- Job: first gear on the motor of a robot vacuum's drive wheel.
- Datum: the motor's front face; distances run forward along the shaft.
- Shaft: 2.3 mm steel, ending at 8.0 mm. A straight knurl, 2.36 mm across, runs from 3.8 to 7.5 mm. The motor's pilot boss ends at 2.2 mm.
- Mating gear: acetal, 49 teeth, module 0.5, 20° pressure angle, profile shift -0.3. Its axis is 15.5 mm away and its teeth lie from 4.4 to 7.4 mm.
- Assembly: the pinion goes on the motor first, and then passes with it through a 10.1 mm hole.
- Load: 3 mN m at 8,500 rpm, both ways; 18.5 mN m at stall.
- Surroundings: closed case, light grease.
- Quantity: 200,000 a year.

The centre distance fixes the tooth count: 2 × 15.5 / 0.5 = 62, less 49, leaves 13. So few teeth would be undercut at 20°, so they get a profile shift of +0.3, which also matches the wheel's -0.3. The tip circle is then 7.8 mm and passes the 10.1 mm hole.

At stall the teeth carry 18.5 / 3.25 = 5.7 N, which is little. The grip on the shaft matters more. A moulded pinion would hold the knurl by plastic under lasting tension, so I take free-cutting brass. It is turned and drilled in one holding, which keeps the bore true, and then hobbed.

The bore is 2.3 mm, 0.06 mm under the knurl, which cuts its own seat. Between bore and tooth roots 1.6 mm of brass remains. A 0.3 mm chamfer at the motor end leads the pinion on. Its 4.2 mm length ends flush with the shaft and covers the mating teeth by 0.6 mm at each side.

The model, in build123d:

```python
"""Pinion. Its motor end is z = 0, 3.8 mm ahead of the motor's front face, and z points forward along the shaft."""

from math import acos, cos, degrees, pi, radians, sin, tan
from build123d import *

RIB_DRAFT = 0.6
FAR = 200                               # a cut that runs right through
STAGES = [(0.5, 13, 49, 0.3), (0.5, 16, 49, 0.2), (0.7, 18, 34, 0), (0.7, 12, 35, 0.3)]
PRESSURE_ANGLE, BACKLASH = 20, 0.05
PINION_Y, PINION_BORE, PINION_LEAD_IN = (-7.4, -11.6), 2.3, 0.3


def polar(centre, radius, angle):
    return centre[0] + radius * cos(radians(angle)), centre[1] + radius * sin(radians(angle))


def level(z):
    """Plan view: x is X, y is Y, the normal points up."""
    return Plane.XY.offset(z)


def face_on(plane, edges):
    face = Face(Wire(edges))
    return plane * (face if face.normal_at().Z > 0 else -face)


def boss(plane, at, diameter, root, draft=RIB_DRAFT):
    """A round boss or core that has this diameter at the plane, and widens toward its root."""
    foot = Plane(plane.from_local_coords((*at, 0)), x_dir=plane.x_dir, z_dir=plane.z_dir * (1 if root > 0 else -1))
    return Solid.make_cone(diameter / 2, diameter / 2 + abs(root) * tan(radians(draft)), abs(root), foot)


def lead_in(plane, at, diameter, depth):
    """The 45 degree chamfer at the mouth of a hole that starts on the plane."""
    return boss(plane.offset(depth), at, diameter, -depth, 45)


def teeth(z, module, count, shift):
    """An involute gear's outline, with a tooth on +x."""
    angle, pitch = radians(PRESSURE_ANGLE), module * count / 2
    base, tip, root = pitch * cos(angle), pitch + module * (1 + shift), pitch - module * (1.25 - shift)
    involute = lambda a: tan(a) - a
    half = lambda r: degrees((pi / 2 + 2 * shift * tan(angle)) / count - BACKLASH / (2 * pitch) + involute(angle) - involute(acos(min(base / r, 1))))
    foot, edges = root + module / 4, []
    low = max(base, foot)
    for k in range(count):
        at = lambda r, way, tooth=k: polar((0, 0), r, 360 * tooth / count + way * half(r))
        flank = (low, (low + tip) / 2, tip)
        edges += [Edge.make_three_point_arc(*(at(r, way) for r in flank)) for way in (-1, 1)]
        edges += [Edge.make_line(at(foot, way), at(low, way)) for way in (-1, 1) if low > foot]
        edges += [Edge.make_line(at(tip, -1), at(tip, 1)), Edge.make_three_point_arc(at(foot, 1), at(root, 0, k + 0.5), at(foot, -1, k + 1))]
    return face_on(level(z), edges)


module, count, _, shift = STAGES[0]
with BuildPart() as pinion:
    extrude(teeth(0, module, count, shift), amount=PINION_Y[0] - PINION_Y[1])
    Cylinder(PINION_BORE / 2, FAR, mode=Mode.SUBTRACT)
    add(lead_in(level(0), (0, 0), PINION_BORE, PINION_LEAD_IN), mode=Mode.SUBTRACT)

result = pinion.part
```
